A pair of upright stops, one in each side wall, ends the travel of 25 round-shouldered film frames pushed into a cassette. Datum: the seated frame's centre, and the table for heights.

The frame's rim has a radius of 148 mm. Frames are 1.2 mm thick, with undersides from 12.5 to 163.7 mm up. Each wall has a pocket 12.4 mm wide and 169 mm high with 3.5 mm corner radii, its floor 139 mm out from the centre, its middle 78 mm behind it and 90 mm up. Two M3 screws come through the floor, 60 mm above and below the middle, and reach 6.2 mm in. An operator may push a frame home with 10 N. The stop must not mark the rim, and it gets rinsed. We build 2,000 cassettes a year and would like one piece for both sides.

A 12 mm square bar in this pocket would have its front inner corner 146 mm from the frame's centre, inside the 148 mm rim, so the frame would hit an edge. I cut that corner back with a 30° facet. Its middle lies 128.2 mm out and 74 mm back, where the rim runs parallel to it, so the frame meets a flat face.

The rear corner has the same facet. Turned half round, the stop then fits the other wall.

The faceted section is extruded in 6063-T6, sawn, milled to length and anodised. The 162 mm length fills the straight part of the pocket between its corner radii and spans all 25 frames. M3 threads 8 mm deep take the 6.2 mm of screw.

CAD program (CadQuery, mm):

```python
"""Rear stop, as it stands in the right wall.

The origin is the stop's middle, 133 out from the seated frame's centre, 78 behind it and 90 above the table;
x runs outward to the pocket's floor, y to the rear, z up.
"""

from math import radians, tan
import cadquery as cq

EDGE_R = 0.5  # corners of the extrusions
CORE_D = {3: 2.5, 4: 3.3}
RUN_OUT = {3: 1.5, 4: 2.5}  # drilled beyond the thread
STOP_THREAD = 8
STOP_W = 12
STOP_L = 162
FACET_L, FACET_ANGLE = 4, 30  # tangent to the seated frame's rim
STOP_SCREW_PITCH = 120


def tapped_holes(points, size, depth):
    """Blind threads at the current points."""
    return points.cboreHole(CORE_D[size], size, depth, depth + RUN_OUT[size])


def stop_section():
    """The rear stops' extrusion, with a facet for either hand."""
    half, rise = STOP_W / 2, FACET_L * tan(radians(FACET_ANGLE))
    return (
        cq.Workplane("XY")
        .polyline([(half, -half), (half, half), (rise - half, half), (-half, half - FACET_L),
                   (-half, FACET_L - half), (rise - half, -half)])
        .close()
    )


stop = stop_section().extrude(STOP_L / 2, both=True).edges("|Z").fillet(EDGE_R)
stop = tapped_holes(
    stop.copyWorkplane(cq.Workplane("YZ", origin=(STOP_W / 2, 0, 0)))
    .pushPoints([(0, -STOP_SCREW_PITCH / 2), (0, STOP_SCREW_PITCH / 2)]),
    3,
    STOP_THREAD,
)

result = stop
```
